Inside a small robot's head, everything stands on this part. Heights are from the leg pins; −y is the front.
- Below: a platform at 10.5 mm, open in the middle but for two 7.6 mm bearers, which run from (±10, −10) under the front screws of the circuit board to its rim. Six 8 mm bearings, 23 mm out and ±20 mm along the sides at azimuths −90, 30 and 150°, must be held down; their 5 mm nuts and studs rise to 13.2 mm.
- Above: a 1.4 mm cover from 14.5 mm, 30.7 mm to its long faces and 35 mm to its short ones. Screws pass at radius 30 mm, azimuths −30, 90, 210°.
- Joystick board at 21.5 mm, 2.2 mm screws at (±10, −10), (±10, 17); 10 N click at (0, 0).
- Circuit board at 13.9 mm, screws through at (±16.5, ±13); power socket hanging down at (0, 18.5), 7.4 × 5.8 mm; USB plug from −x at y = 3.5.
- Sensor board, 45 × 20 mm, leaning back 20°, its rear centred at y = −23.9, 23.8 mm up, needs pressing forward at x = ±17.
- Light. 100 a year.

A click must go straight down, so the joystick gets four 5 mm pillars with flared feet. The front pair takes 10 × 17 / 27 = 6.3 N, about 3 N each, which is nothing for PLA. The part prints flat, pillars up.

The rim is 4 mm high and the tray inside it has a 1.4 mm skin. Like the platform, it is open in the middle to save weight, except for two bearers that carry the front pillars out to the rim. Round each nut the floor is relieved to 6.6 mm, smaller than the 8 mm bearing, so it still holds the outer ring down.

Short bosses lift the circuit board to 13.9 mm, and its screws pass through into the platform. Two ribs at x = ±17 lean with the sensor board and carry foam pads that press it forward. A 1.4 mm lip centres the cover. It stops at the sensor, at the cover's screws and where the USB plug comes in.

CAD program (CadQuery, mm):

```python
"""Head floor."""

from math import cos, hypot, radians, sin
import cadquery as cq

PAIRS = (-30, 90, 210)  # azimuths of the short faces
SIDES = (-90, 30, 150)  # azimuths of the long faces
POST_X, POST_Y = 20, 23  # the two posts on a long side of the platform
SEAM_BREAK = 0.3
LIP_W, LIP_H, LIP_PLAY = 1.2, 1.4, 0.25  # locating lips
M2_CLEAR = 2.4
PILOT_D = 1.75
PLATFORM_TO = 10.5
OPENING, OPENING_REAR, BEARER_W = 22, 8, 7.6  # platform and head floor are open in the middle, to save weight
NUT_ROOM_D = 6.6
NUT_ROOM_H = 3
HEAD_SEAM, HEAD_ROUND, HEAD_WALL = 14.5, 4, 1.4  # three beads: the shell is a cover, and the joystick stands on the floor
HEAD_CORE = [(PLATFORM_TO - 0.5, 23.4, 29.5), (17.9, 28.1, 31.9)]
HEAD_LAND = HEAD_SEAM + 0.8  # up to here the shell is upright inside, for the lip
HEAD_SCREW_R = 30
HEAD_BOSS_D = 5.6
TRAY, TRAY_SKIN = 24, 1.4  # the room in the head's floor
EYE_Y = -29.5
EYE_Z = 25.9
FACE_SLOPE = 20
RANGE_L, RANGE_W, RANGE_DEPTH = 45, 20, 4.4
PAD_X, PAD_Y, PAD, RIB_BACK = 17, -4.5, (3.4, 6, 2), -20.8  # 3 mm foam, drawn as squeezed
STICK_BOARD_Z = 21.5
STICK_SCREWS = [(-10, -10), (10, -10), (-10, 17), (10, 17)]
PILLAR_D = 5
PCB_T = 1.6
XH_FRONT = 2.35
XH_BACK = 3.4
HEAD_BOARD_Z = 13.9
HEAD_BOARD_SCREWS = [(x, y) for x in (-16.5, 16.5) for y in (-13, 13)]
MINI_Y = 3.5
MINI_USB_X, USB_WAY_W = -12.4, 13  # the way for a USB-C plug, with the head shell off
POWER_SOCKET_Y = 18
PLUG_WINDOW = (10, 8.4)


def polar(radius, azimuth):
    return radius * cos(radians(azimuth)), radius * sin(radians(azimuth))


def turn(x, y, angle):
    c, s = cos(radians(angle)), sin(radians(angle))
    return x * c - y * s, x * s + y * c


def corners(side, pair):
    """A hexagon with three long faces at the apothem side and three short ones at pair."""
    x = (pair - side / 2) / cos(radians(30))
    return [turn(s * x, -side, a + 90) for a in SIDES for s in (-1, 1)]


def head_skin(inset, top):
    """The tapered hexagonal body from the platform up to top, with its corners rounded."""
    radius = HEAD_ROUND - inset
    (z0, *low), (z1, *high) = HEAD_CORE
    rise = z1 - z0

    def row(z):
        side, pair = (
            a + (b - a) * (z - z0) / rise + radius * hypot(b - a, rise) / rise
            for a, b in zip(low, high)
        )
        return cq.Wire.makePolygon([cq.Vector(x, y, z) for x, y in corners(side, pair)], close=True)

    body = cq.Workplane(obj=cq.Solid.makeLoft([row(PLATFORM_TO), row(top)], True))
    return body.edges().filter(lambda e: e.BoundingBox().zlen > 1).fillet(radius)


def upright(inset, z, height):
    """The outline of the head at z, extruded."""
    face = head_skin(inset, z).faces(">Z").val()
    return cq.Workplane(obj=cq.Solid.extrudeLinear(face, cq.Vector(0, 0, height)))


def at(z):
    return cq.Workplane("XY", origin=(0, 0, z))


POSTS = [turn(s * POST_X, -POST_Y, a + 90) for a in SIDES for s in (-1, 1)]
HEAD_SCREWS = [polar(HEAD_SCREW_R, a) for a in PAIRS]
FACE = cq.Plane(
    origin=(0, EYE_Y, EYE_Z),
    xDir=(1, 0, 0),
    normal=(0, -cos(radians(FACE_SLOPE)), sin(radians(FACE_SLOPE))),
)


def plug_window():
    return (
        at(0)
        .moveTo(0, POWER_SOCKET_Y + (XH_BACK - XH_FRONT) / 2)
        .rect(*PLUG_WINDOW)
        .extrude(HEAD_SEAM)
        .edges("|Z")
        .fillet(1)
    )


def head_opening():
    """A bearer runs out from each front pillar of the joystick, under a screw of the head board, into the rim."""
    opening = at(0).polyline(corners(OPENING, OPENING)).close().extrude(HEAD_SEAM)
    opening = opening.cut(at(0).moveTo(0, OPENING_REAR + 20).rect(80, 40).extrude(HEAD_SEAM))
    for pillar, board_screw in zip(STICK_SCREWS[:2], HEAD_BOARD_SCREWS[::2]):
        along = cq.Vector(*board_screw) - cq.Vector(*pillar)
        bearer = (
            cq.Workplane(cq.Plane(origin=(*board_screw, 0), xDir=along, normal=(0, 0, 1)))
            .slot2D(2 * along.Length + BEARER_W, BEARER_W)
            .extrude(HEAD_SEAM)
        )
        opening = opening.cut(bearer)
    return (
        opening.edges("|Z")
        .filter(lambda e: hypot(e.Center().x, e.Center().y) >= OPENING)
        .fillet(2)
    )


def range_room(play, depth):
    """The range module's board with play round it, from its front face inward."""
    board = (
        cq.Sketch()
        .rect(RANGE_L + 2 * play, RANGE_W + 2 * play)
        .vertices()
        .fillet(1.5 + play)
    )
    return cq.Workplane(FACE).workplane(offset=-RANGE_DEPTH).placeSketch(board).extrude(-depth)


def make_head_floor():
    foot, top = (
        FACE.toWorldCoords((0, PAD_Y + y, -RANGE_DEPTH - PCB_T - PAD[2]))
        for y in (-PAD[1], PAD[1] / 2 + 0.5)
    )
    tray_z = PLATFORM_TO + TRAY_SKIN
    floor = head_skin(0, HEAD_SEAM).intersect(
        upright(SEAM_BREAK, HEAD_SEAM, PLATFORM_TO - HEAD_SEAM)
    )

    # the lip stops short of the range module, the shell's bosses and the USB plug's way
    lip = (
        upright(HEAD_WALL + LIP_PLAY, HEAD_LAND, LIP_H)
        .cut(upright(HEAD_WALL + LIP_PLAY + LIP_W, HEAD_LAND, LIP_H))
        .translate((0, 0, HEAD_SEAM - HEAD_LAND))
        .cut(at(HEAD_SEAM).moveTo(0, -POST_Y - 10).rect(80, 20).extrude(LIP_H))
        .cut(at(HEAD_SEAM).pushPoints(HEAD_SCREWS).circle(HEAD_BOSS_D / 2 + 2).extrude(LIP_H))
        .cut(at(HEAD_SEAM).moveTo(MINI_USB_X - 15, MINI_Y).rect(30, USB_WAY_W).extrude(LIP_H))
    )
    floor = floor.union(lip)
    tray = at(tray_z).polyline(corners(TRAY, TRAY)).close().extrude(HEAD_SEAM).edges("|Z").fillet(3)
    floor = floor.cut(tray)

    # two ribs carry the foam pads that press the range module into the eye holes
    for x in (-PAD_X, PAD_X):
        rib = (
            cq.Workplane("YZ", origin=(x, 0, 0))
            .polyline([(foot.y, foot.z), (RIB_BACK, foot.z), (RIB_BACK, top.z), (top.y, top.z)])
            .close()
            .extrude(PAD[0] / 2, both=True)
        )
        floor = floor.union(rib)
    floor = floor.cut(range_room(0.4, PCB_T + 0.4))

    # pillars of the joystick and bosses of the head board
    pillar_h = STICK_BOARD_Z - tray_z
    pillar = (
        cq.Workplane("XZ")
        .polyline([
            (0, 0),
            (PILLAR_D / 2 + 1.2, 0),
            (PILLAR_D / 2, 1.2),
            (PILLAR_D / 2, pillar_h),
            (0, pillar_h),
        ])
        .close()
        .revolve(360, (0, 0), (0, 1))
    )
    for x, y in STICK_SCREWS:
        floor = floor.union(pillar.translate((x, y, tray_z)))
    floor = (
        floor
        .cut(at(STICK_BOARD_Z).pushPoints(STICK_SCREWS).circle(PILOT_D / 2).extrude(-8.8))
        .union(at(tray_z).pushPoints(HEAD_BOARD_SCREWS).circle(HEAD_BOSS_D / 2).extrude(HEAD_BOARD_Z - tray_z))
        .cut(at(0).pushPoints(HEAD_BOARD_SCREWS).circle(M2_CLEAR / 2 + 0.1).extrude(HEAD_BOARD_Z))
    )

    # the floor holds the bearings' outer rings down and clears the post nuts
    return (
        floor
        .cut(at(PLATFORM_TO).pushPoints(POSTS).circle(NUT_ROOM_D / 2).extrude(NUT_ROOM_H))
        .cut(at(0).pushPoints(HEAD_SCREWS).circle(M2_CLEAR / 2 + 0.1).extrude(HEAD_SEAM))
        .cut(plug_window())
        .cut(head_opening())
    )


result = make_head_floor()
```
